Two 1 kW quartz lamps heat a turning wafer in a vacuum chamber. Design the shield above them that sends their heat down, instead of into the lid.

It hangs on four posts with M6 holes, whose lower ends form the datum plane. From the rotation axis they stand at x = ±74.5 mm, y = 67 and −43 mm. The same screws hold two trough reflectors under the shield, centred on y = ±55 mm, each 204 mm long, 64 mm wide at the mouth and 38 mm deep.

These pass through it: a 12 mm shaft on the axis, a 3 mm probe at x = 80, y = 0, and two 7 mm lead sleeves at x = 94, y = ±55. Below, the wafer holder needs everything under 43.5 mm from the datum. The lamp unit is lowered through a 312 mm hole in the roof. Yearly need: 20, with no money for press tools.

Heat that gets past the reflectors would warm the lid and walls, so the shield is a bright pan, open downward. It is spun from 1 mm stainless 304 over a simple former, which suits 20 a year without press tools. Electropolishing makes it reflect.

The reflectors' corners lie √(102² + 87²) = 134 mm from the axis. An inside diameter of 276 mm clears them by 4 mm, and the outside, 278 mm, passes the roof's hole with 17 mm to spare all round. The wall is 40 mm deep inside, so it reaches 2 mm below the reflectors. With the sheet's thickness the rim lies 41 mm under the datum, 2.5 mm short of the holder's space.

The shaft has a 20 mm hole, which leaves 4 mm all round. The probe has 12 mm, so that the pan can be slid over it without bending it. The lead sleeves have 8 mm holes and the screws 6.6 mm, all drilled in a jig.

CAD program (FreeCAD, mm):

```python
"""Heat shield. It hangs upside down on four posts, and passes through the roof's hole.

z = 0 is the inside of its floor, 1 mm under the posts' lower ends; z points down, x is the brief's and y is reversed.
"""

from math import sin, tan
import FreeCAD as App
import Part
from FreeCAD import Vector

UP = Vector(0, 0, 1)
DOWN = Vector(0, 0, -1)
CLEAR = {3: 3.4, 4: 4.5, 5: 5.5, 6: 6.6, 8: 9, 10: 11, 12: 13.5, 16: 17.5}
LAMP_YS = (-55, 55)
LAMP_L = 189
LAMP_LEAD = (94, 0, 0)
PROBE_X = 80
HEAT_SHIELD_D, HEAT_SHIELD_T, HEAT_SHIELD_H, HEAT_SHIELD_R = 276, 1, 40, 5  # inside; a bright pan turns the lamps' heat onto the wafer


def grid(xs, ys, zs):
    return [(x, y, z) for x in xs for y in ys for z in zs]


def span(size, middle=0):
    return (middle - size / 2, middle + size / 2)


def outline(corners):
    """A face through corners (r, z) or (r, z, radius), upright in the XZ plane."""
    points = [Vector(corner[0], 0, corner[1]) for corner in corners]
    stations = []
    for k, corner in enumerate(corners):
        here, r = points[k], corner[2] if len(corner) > 2 else 0
        if not r:
            stations.append([here])
            continue
        back = (points[k - 1] - here).normalize()
        on = (points[(k + 1) % len(points)] - here).normalize()
        half = back.getAngle(on) / 2
        middle = (back + on).normalize()
        stations.append([here + back * (r / tan(half)), here + middle * (r / sin(half) - r), here + on * (r / tan(half))])
    edges = []
    for before, station in zip(stations[-1:] + stations, stations):
        if (station[0] - before[-1]).Length > 1e-6:
            edges.append(Part.LineSegment(before[-1], station[0]).toShape())
        if len(station) == 3:
            edges.append(Part.Arc(*station).toShape())
    return Part.Face(Part.Wire(edges))


def lathe(profile):
    """Revolves corners (r, z) about z."""
    return outline(profile).revolve(Vector(0, 0, 0), UP, 360)


def drill(shape, d, starts, depth, way=UP):
    return shape.cut([Part.makeCylinder(d / 2, depth, Vector(*start), way) for start in starts])


def lamp_screws(ys, z=0):
    return grid(span(LAMP_L - 40), ys, [z])


def heat_shield_wall():
    """The inside of the heat shield, from the hole for the shaft to its rim."""
    return [(10, 0), (HEAT_SHIELD_D / 2, 0, HEAT_SHIELD_R), (HEAT_SHIELD_D / 2, HEAT_SHIELD_H)]


(hole, _), (r, _, corner), _ = inside = heat_shield_wall()
t = HEAT_SHIELD_T
shield = lathe([*inside, (r + t, HEAT_SHIELD_H), (r + t, -t, corner + t), (hole, -t)])
shield = drill(shield, 12, [(PROBE_X, 0, 0)], t, DOWN)
shield = drill(shield, 8, grid(LAMP_LEAD[:1], LAMP_YS, [0]), t, DOWN)
shield = drill(shield, CLEAR[6], lamp_screws([-y - 12 for y in LAMP_YS]), t, DOWN)

result = shield
Part.show(result)
```
